A small pinion grips a 5 mm motor shaft through a sleeve 8 mm long and 6.98 mm in diameter, cut into two halves by a 0.8 mm slit and necked to 6.7 mm over the 3 mm next to the 10 mm gear teeth. The part wanted here squeezes that sleeve hard enough to pass 2.9 N m at peak, on round shafts too, and is tightened by the customer with a hand key. A housing then slides over it through a 22 mm hole; 10,000 a year are needed.

One M3 screw has to do the squeezing, so the ring works as a lever. A 1 mm slit runs from one side through the bore and on into the far wall, leaving a 2 mm hinge. The ring then closes easily and little of the screw's force is lost.

At 2 N m the screw pulls with about 3.9 kN, which takes class 12.9: an 8.8 screw would yield. It sits 5.8 mm from the axis, 13.8 mm from the hinge, while the shaft is 8 mm from it, so the squeeze is 6.7 kN. At a friction of 0.12 that holds 2 × 0.12 × 6,700 × 0.0025 = 4 N m, less the force to bend ring and sleeve. This needs the ring's slit in line with the sleeve's, and the flat of a flatted shaft in line with both: turned a quarter, the ring no longer presses the two halves together. The customer must be told so.

The ring is turned from toughened 42CrMo4, 18 mm across and 8 mm wide, the sleeve's full length. The screw's head is sunk to 3 mm from the middle plane, so it swings within 20.6 mm and passes the 22 mm hole.

The model, in build123d:

```python
"""Clamp ring. The slit opens to +X."""

from build123d import *

LEAD = 0.4  # lead-in chamfer of the bore
EDGE = 0.3  # broken edges
M3 = (3.0, 0.5)
CLAMP_D = 18.0
CLAMP_BORE = 7.0  # H7
CLAMP_W = 8.0
CLAMP_SLIT_W = 1.0
CLAMP_HINGE_T = 2.0  # the slit runs on into the far wall and leaves this, so that the ring closes easily
CLAMP_SCREW_X = 5.8  # the head swings within 21, and passes the housing's 22 mm hole
CLAMP_SEAT_Y = 3.0
CLAMP_CBORE_D = 6.0
CLAMP_HOLE_D = 3.4
ON_Z = (Align.CENTER, Align.CENTER, Align.MIN)


def rim(part, d, z):
    """The circular edge of diameter d about Z, at height z."""
    return [e for e in part.edges().filter_by(GeomType.CIRCLE)
            if abs(2 * e.radius - d) < 1e-3 and (e.arc_center - Vector(0, 0, z)).length < 1e-3]


CLAMP_SEAT = Pos(CLAMP_SCREW_X, CLAMP_SEAT_Y, CLAMP_W / 2) * Rot(-90, 0, 0)  # under the screw's head, which is on the +Y side

with BuildPart() as ring:
    Cylinder(CLAMP_D / 2, CLAMP_W, align=ON_Z)
    Hole(CLAMP_BORE / 2)
    for z in (0, CLAMP_W):
        chamfer(rim(ring, CLAMP_D, z), EDGE)
        chamfer(rim(ring, CLAMP_BORE, z), LEAD)
    with Locations(CLAMP_SEAT):
        Cylinder(CLAMP_CBORE_D / 2, CLAMP_D / 2, align=ON_Z, mode=Mode.SUBTRACT)
        Hole(CLAMP_HOLE_D / 2, depth=CLAMP_SEAT_Y)
        Hole(M3[0] / 2)
    with Locations((CLAMP_HINGE_T - CLAMP_D / 2, 0, 0)):
        Box(CLAMP_D, CLAMP_SLIT_W, CLAMP_W, align=(Align.MIN, Align.CENTER, Align.MIN), mode=Mode.SUBTRACT)

result = ring.part
```
